Customers fit a gauge, a purge valve or a blank to our cryopump through a KF40 connection on its neck. Design that connection.

All distances are from the pump's vertical axis. The neck is a 304L tube, 88.9 mm outside and 84.9 mm bore, with a 38.3 mm round hole for your part. After your part is in place, a copper station of 76 mm diameter is lowered down the neck and must pass it. Above the port sits the valve head, 57.15 mm in radius, its underside 40 mm over the port's centreline; a KF40 clamp must open and close clear of it. Nothing of ours may reach beyond 139.7 mm.

The joint to the neck is permanent and holds 10⁻⁷ mbar. Atmosphere presses a blank on with at most 241 N (0.1013 MPa x 2,376 mm²). Quantity: 400 a year.

One end of this part is standard and the other must suit a round neck. I turn it in one piece from 57 mm 304L bar, which welds to the neck and leaves no joint behind the flange.

The KF40 end has a 55 mm rim 3 mm thick, a 15° back for the clamp, and a 41.2 mm recess 2.5 mm deep for the centring ring.

The foot is cut square and set 39 mm from the axis. That clears the 38 mm radius of the passing station by 1 mm. At the sides of the hole the neck's wall lies between 37.9 and 40.1 mm, so the foot still reaches into the hole all round.

With a length of 36 mm the face stands at 75 mm. The clamp's cone starts at 69.7 mm, 12.6 mm outside the valve head. The bore is 35 mm; the wall of 1.55 mm is close to the neck's 2 mm, so both edges melt evenly.

The model, in FreeCAD:

```python
"""Accessory port. z runs outwards along its own axis from the foot, which stands 39 mm from the pump's axis."""

from math import radians, tan

import FreeCAD as App
import Part
from FreeCAD import Vector

KF_RIM = 3
KF_BACK = 15
KF_RECESS = 2.5
KF_EDGE = 0.3
KF40 = (55, 41.2, 38.1, 35, 36)


def turned(points):
    """Revolves an outline of (diameter, z)."""
    corners = [Vector(d / 2, 0, z) for d, z in points]
    outline = Part.Face(Part.makePolygon(corners + corners[:1]))
    return outline.revolve(Vector(0, 0, 0), Vector(0, 0, 1), 360)


def bevel(part, size, *rims):
    """Chamfers the round edges at (diameter, z) on the axis."""
    circles = [e for e in part.Edges if isinstance(e.Curve, Part.Circle)]
    edges = [
        e for e in circles
        if any(abs(2 * e.Curve.Radius - d) + (e.Curve.Center - Vector(0, 0, z)).Length < 1e-3 for d, z in rims)
    ]
    return part.makeChamfer(size, edges)


def make_kf_port(flange, recess, tube, inside, length):
    rim = length - KF_RIM
    root = rim - (flange - tube) / 2 * tan(radians(KF_BACK))
    floor = length - KF_RECESS
    p = turned([
        (inside, 0), (tube, 0), (tube, root), (flange, rim), (flange, length),
        (recess, length), (recess, floor), (inside, floor),
    ])
    return bevel(p, KF_EDGE, (flange, rim), (flange, length), (recess, length), (inside, floor))


result = make_kf_port(*KF40)
Part.show(result)
```
